A quadcopter's two circuit boards, one above the other on four M3 screws, have to be kept from the motors' vibration, which reaches 358 Hz. Two of these parts sit end to end on each screw, in the 14.7 mm between a lower and an upper nut, and each holds one board, 1.6 mm thick with 4 mm holes, the upper part being turned over. The boards carry sockets 2.9 mm high on the faces that look at each other, and small components on their outer faces too; the speed controller's board runs hot. At eight an aircraft, 160,000 are needed a year.

Silicone stays soft when the board is hot, and stretches enough for a 6 mm flange to be pushed through a 4 mm hole. A groove 1.6 mm wide then holds the board, with 0.5 mm of rubber between it and the screw, so metal never touches the board.

The groove sits off centre. The short side is 1.5 mm and keeps the board's outer face off the nut. The long side is 4.4 mm. With the upper one turned over, the boards lie 8.8 mm apart, or about 8.6 mm once the nuts squeeze the rubber, which leaves 2.8 mm between the two facing sockets.

Each is 7.5 mm tall, so a pair measures 15 mm and the nuts squeeze it by 0.3 mm. That stops rattle without making the rubber stiff. The groove would lock in a mould that opened along the axis, so the mould opens across it, and a pin forms the 3 mm bore.

The rubber doesn't keep the motors' vibration from the upper board, which carries the gyro. The board bears on a ring of 15.7 mm² on each short side, 1.5 mm thick. In soft silicone of 1.1 MPa that gives 11.5 N/mm, so on four of them a board of about 8 g resonates at 380 Hz or more. Rubber quiets only what lies above 1.4 times that, about 540 Hz, and at 358 Hz it magnifies. Softer silicone would only bring the resonance down among the speeds at which the motors fly: at a third of the stiffness it lies at 220 Hz, and a laden hover runs at about 210 Hz. Thicker short sides do the same: with the facing sockets all but touching they reach 2.8 mm, and the resonance 280 Hz.

So the grommet keeps its shape, and the flight controller's designer is asked for gyro filters that follow each motor's speed up to 358 Hz, as is usual on such aircraft. The speed controller's designer is asked to have it report those speeds over the motors' signal wires. The filters clean the gyro's signal, but the board itself still shakes. The brief's need is therefore not met, and the lead engineer has to decide, before the part is made, whether a clean signal is enough.

CAD program (CadQuery, mm):

```python
"""Stack grommet."""

import cadquery as cq

BOARD_T = 1.6
BOARD_HOLE = 4
GROMMET_D, GROMMET_H, GROMMET_FOOT = 6, 7.5, 1.5


def turned(profile):
    """A solid of revolution about Z from corners (radius, z)."""
    return cq.Workplane("XZ").polyline(profile).close().revolve(360, (0, 0), (0, 1))


r, neck, groove = GROMMET_D / 2, BOARD_HOLE / 2, GROMMET_FOOT + BOARD_T
grommet = turned([(1.5, 0), (r - 0.4, 0), (r, 0.5), (r, GROMMET_FOOT), (neck, GROMMET_FOOT), (neck, groove), (r, groove),
                  (r, GROMMET_H - 0.8), (r - 0.6, GROMMET_H), (1.5, GROMMET_H)])

result = grommet
```
